Compressed air enters a spring-return cylinder through its end cover, which is also the piston's rest stop. Distances run from the barrel's end face.

- Barrel: 76 mm flange, 48 mm bore, six M5 threads on a 65 mm circle with 17.4 mm of full thread. A seat 54.2 mm across and 1.55 mm deep holds a 50 × 2 O-ring.
- Piston: flat crown, resting 3 mm inside the barrel, with a 12 mm screw recess in its middle.
- Return spring: 83 N at rest, 4.6 N for each mm. It must have eased below 10 N before the cover comes free.
- Air: central G1/8 port to ISO 228, at least 8.5 mm deep. The piston must start at 3 bar against the spring and 37 N of seal drag.
- Loads: 8 bar inside; 300 N from someone leaning on the cover.
- Hall with dust and splashes, -5 to 40 °C.
- 1,000 a year.

Opening this cylinder releases a spring, and that decides how the cover is held. Six M5 × 25 screws pass through 8 mm of cover and engage by 17 mm. As they come out evenly, the spring eases by 17 × 4.6 = 78 N, which leaves 5 N when they let go.

At 8 bar the air pushes on the 54.2 mm seal circle with 1,846 N, or 308 N a screw. The cover's flat face squeezes the O-ring by 22%. At 76 mm across, it carries the whole of each screw's head.

A 47.9 mm spigot stands 3 mm proud and stops the piston. Its middle is sunk 1.5 mm over 40 mm, so 3 bar starts on 1,257 mm² with 377 N, against 120 N of spring and drag. If the crown lay flat on a full face, air might reach only the 12 mm recess and push with 34 N.

The port runs through 9.5 mm. A round part with one drilled circle suits turning, here from 6061-T6, then powder coating on the outside only. The port's thread, a 10 mm circle round each screw hole, the flat face against the barrel and the whole spigot are masked: powder would clog the thread, creep under the heads until the screws slacken, spoil the face for the O-ring and chip off where the piston strikes.

The model, in build123d:

```python
"""End cover."""

from collections import namedtuple
from build123d import *

UP = (Align.CENTER, Align.CENTER, Align.MIN)
DOWN = (Align.CENTER, Align.CENTER, Align.MAX)
Thread = namedtuple("Thread", "d pitch drill angle", defaults=[60])
G18 = Thread(9.73, 0.907, 8.8, 55)
CLEAR_M5 = 5.5
FLANGE_D = 76
COVER_T = 8
COVER_PCD = 65
COVER_SCREWS = 6
COVER_SPIGOT, COVER_RECESS = (47.9, 3), (40, 1.5)
EDGE = 0.5


def sink(d, depth):
    """A flat-bottomed hole below each current location."""
    Cylinder(d / 2, depth, align=DOWN, mode=Mode.SUBTRACT)


def rims(part, z):
    """The circular edges at height z, smallest first."""
    return part.edges().filter_by(GeomType.CIRCLE).filter_by_position(Axis.Z, z - 0.01, z + 0.01).sort_by(SortBy.RADIUS)


with BuildPart() as cover:
    Cylinder(FLANGE_D / 2, COVER_T, align=DOWN)
    chamfer(rims(cover, -COVER_T), EDGE)
    Cylinder(COVER_SPIGOT[0] / 2, COVER_SPIGOT[1], align=UP)
    chamfer(rims(cover, COVER_SPIGOT[1]), EDGE)
    with Locations((0, 0, COVER_SPIGOT[1])):
        sink(*COVER_RECESS)
    Hole(G18.d / 2)  # air inlet, G1/8 port
    with PolarLocations(COVER_PCD / 2, COVER_SCREWS):
        Hole(CLEAR_M5 / 2)

result = cover.part
```
